Inside a vacuum gauge, a steel ring is screwed down to hold a ceramic pressure cell on its O-ring. This part goes between the two and passes the force to the cell's rim.

Requirements:
- The cell is 18 mm across. Four pins stand on its back, 3 mm high, in a row reaching 4.1 mm either side of the axis; a wired plug must pass through the part at assembly.
- The ring has a 14 mm bore and a flat face 18.8 mm across. On its stop, it leaves 3 mm above the cell.
- The part is dropped in through an M20 x 1 thread.
- The ring turns while it presses; the cell must not turn or chip.
- Force: about 130 N from the O-ring, plus 53 N at overpressure.
- The height feeds straight into the O-ring's squeeze.
- Bakes at 70 °C. Yearly need: 3,000.

Steel turning on alumina could chip the rim or drag the cell round. PEEK slides on the steel ring, is softer than the ceramic, and stands 70 °C easily.

It is a plain washer, turned from rod and parted off. The outside is 18.6 mm, which passes the thread's 18.9 mm core and covers the cell's whole rim. The 14 mm bore matches the ring's, clears the pins and lets the wired plug through.

The cell bears on the band between 14 and 18 mm, 100 mm². At 183 N that is 1.8 MPa, low for PEEK, so creep should take little from the squeeze.

The height is 3 mm, with both faces held to ±0.02 mm because every error there goes into the O-ring.

CAD program (build123d, mm):

```python
"""Spacer."""

from build123d import *

SPACER_D, SPACER_BORE, SPACER_H = 18.6, 14, 3
ON = (Align.CENTER, Align.CENTER, Align.MIN)

with BuildPart() as spacer:
    Cylinder(SPACER_D / 2, SPACER_H, align=ON)
    Hole(SPACER_BORE / 2)

result = spacer.part
```
